- The elastic star between two coupling hubs, on a servo axis that reverses constantly. No play is allowed.
- Each hub has three jaws, 34° wide and 13 mm long, from 11 to 20 mm radius. Their flanks are hollow by 0.5 mm. The jaws of both hubs alternate every 60°.
- The hubs' faces are 14 mm apart.
- Peak torque 11.1 N m in both directions, at up to 5000 rpm.
- It is pushed in by hand and must stay in one hub when the other is pulled away.
- Dry hall, up to 40 °C.
- 3,000 a year.

Six lobes fill the gaps between the jaws, and three of them work in each direction. At 15.5 mm mean radius, 11.1 N m puts about 240 N on each. Over 8.75 x 12 mm that is 2.3 MPa, which a hard polyurethane carries with little give.

To take out the play, each flank is 0.1 mm proud of the jaw. The flanks bulge to fill the jaws' hollows, which helps to keep the lobes from creeping outward.

I part the mould at mid-thickness and give both halves 1° of draft. The draft takes 0.1 mm off each flank by the end faces, so the star enters easily and grips at its crown.

At 12 mm thick it leaves 2 mm between the hubs' faces. The 14 mm bore leaves a ring of about 3.6 mm behind the jaws, which ties the lobes together. The outside, 39.5 mm, stays within the hubs.

CAD program (build123d, mm):

```python
"""Spider. Six crowned lobes, a little wider than the room between the jaws; z = 0 is the parting."""

import math
from build123d import *

DRAFT_OUT = 1
HUB_D = 40
JAWS = 3
JAW_ROOT_R = 11
JAW_ANGLE = 34
JAW_HOLLOW = 0.5
SPIDER_D, SPIDER_T, SPIDER_BORE, SPIDER_PRELOAD = 39.5, 12, 14, 0.1
LOBE_TO_JAW = 90 / JAWS
BOTTOM = (Align.CENTER, Align.CENTER, Align.MIN)


def polar(radius, angle):
    return radius * math.cos(math.radians(angle)), radius * math.sin(math.radians(angle))


def turn(point, angle):
    c, s = polar(1, angle)
    return point[0] * c - point[1] * s, point[0] * s + point[1] * c


def lean(height, angle):
    return height * math.tan(math.radians(angle))


def jaw_flank(side):
    """Root, waist and tip of a jaw's hollow flank; the jaw lies along +x."""
    tip_r = HUB_D / 2 + 1
    half = side * JAW_ANGLE / 2
    return polar(JAW_ROOT_R, half), turn(((JAW_ROOT_R + tip_r) / 2, -side * JAW_HOLLOW), half), polar(tip_r, half)


def jaw_outline():
    right, left = jaw_flank(-1), jaw_flank(1)
    with BuildSketch() as jaw:
        with BuildLine():
            ThreePointArc(right)
            ThreePointArc(right[2], (HUB_D / 2 + 1, 0), left[2])
            ThreePointArc(left)
            Line(left[0], right[0])
        make_face()
    return jaw.sketch


with BuildPart() as spider:
    with BuildSketch() as star:
        Circle(SPIDER_D / 2)
        with PolarLocations(0, 2 * JAWS, LOBE_TO_JAW):
            add(offset(jaw_outline().face(), -SPIDER_PRELOAD, mode=Mode.PRIVATE), mode=Mode.SUBTRACT)
        fillet(star.vertices().filter_by(lambda v: math.hypot(v.X, v.Y) > SPIDER_D / 2 - 1), 1.2)
    extrude(amount=SPIDER_T / 2)
    draft(spider.faces().filter_by(Axis.Z, reverse=True), Plane.XY, DRAFT_OUT)
    Cone(SPIDER_BORE / 2, SPIDER_BORE / 2 + lean(SPIDER_T / 2, DRAFT_OUT), SPIDER_T / 2, align=BOTTOM, mode=Mode.SUBTRACT)
    mirror(about=Plane.XY)

result = spider.part
```
